Players of a puzzle cube can change how firmly it holds its shape by swapping a small magnet holder in each corner. Heights run along the corner's diagonal from the cube's middle.

- The holder sits against a boss at 16.8 mm. A 2.0 mm bore on the axis runs outward from 17.4 mm.
- Three hooks at 120° have ledges at 15.8 mm. They are 2.6 mm wide, with room from 4.6 to 6.4 mm off the axis, and dimples at 5.5 mm.
- A 60° twist with a 5 mm hexagon socket locks or frees it. It must not work loose in play.
- It holds a 3 × 2 mm N35 disc magnet that faces the core. The core's surface is at 12 mm and must not be touched.
- A child may find a loose holder, so its flux index must stay under 50 kG²mm².

1.6 million a year, plus spares.

A loose holder has to be safe, and that sets the magnet's depth. Sunk 0.6 mm, it gives about 2.1 kG at the test distance, so the index is 2.1² × 7.1 = 31. Flush with the end it would be about 92.

The body is a hexagon 5 mm across flats, to suit the socket. It ends at 13 mm, 1 mm short of the core. A pin of 1.8 mm diameter centres it in the bore.

Three lugs, 1.4 mm wide and 0.7 mm thick, swing over the hooks. Pips 0.4 mm high under their ends drop into the dimples and stop the rod from working loose. As the lugs sit 0.1 mm above the ledges, each must spring 0.3 mm over at most 3 mm. That is a strain of at least 1.5 × 0.7 × 0.3/3² = 3.5 %. PA6 stands that again and again better than ABS, so the rod is moulded in PA6, parted through the lugs.

The model, in CadQuery:

```python
"""Magnet rod."""

import cadquery as cq

PLAY = 0.2  # between pieces that slide
DRAFT = 0.7
ROD_MAGNET_D = 3
ROD_MAGNET_T = 2
STALK_END = 16.8
PILOT_D = 2
PILOT_L = 2
ROD_AF = 5
ROD_END = 13
ROD_SINK = 0.6
LUG_W = 1.4
LUG_T = 0.7
PIP_AT = 5.5
PIP_H = 0.4
LUG_AT = STALK_END - PLAY - LUG_T


def pips():
    """Cones under the rod's lugs, which click into the hooks' dimples."""
    cone = cq.Solid.makeCone(LUG_W / 2 - PIP_H, LUG_W / 2, PIP_H, pnt=cq.Vector(0, 0, -PIP_H))
    return (
        cq.Workplane("XY", origin=(0, 0, LUG_AT))
        .polarArray(PIP_AT, 0, 360, 3)
        .eachpoint(lambda loc: cone.moved(loc), True)
    )


rod = (
    cq.Workplane("YX", origin=(0, 0, STALK_END))
    .polygon(6, ROD_AF, circumscribed=True)
    .extrude(STALK_END - ROD_END, taper=DRAFT)
    .rotate((0, 0, 0), (0, 0, 1), 30)
)

lug = (  # springy lugs
    cq.Workplane("XY", origin=(0, 0, LUG_AT))
    .center(PIP_AT / 2, 0)
    .slot2D(PIP_AT + LUG_W, LUG_W)
    .extrude(LUG_T)
)
for angle in (0, 120, 240):
    rod = rod.union(lug.rotate((0, 0, 0), (0, 0, 1), angle))

rod = rod.union(pips())
rod = rod.union(
    cq.Workplane("XY", origin=(0, 0, STALK_END)).circle((PILOT_D - PLAY) / 2).extrude(PILOT_L)
)
rod = rod.cut(
    cq.Workplane("XY", origin=(0, 0, ROD_END))
    .circle((ROD_MAGNET_D + PLAY) / 2)
    .extrude(ROD_SINK + ROD_MAGNET_T)
)

result = rod
```
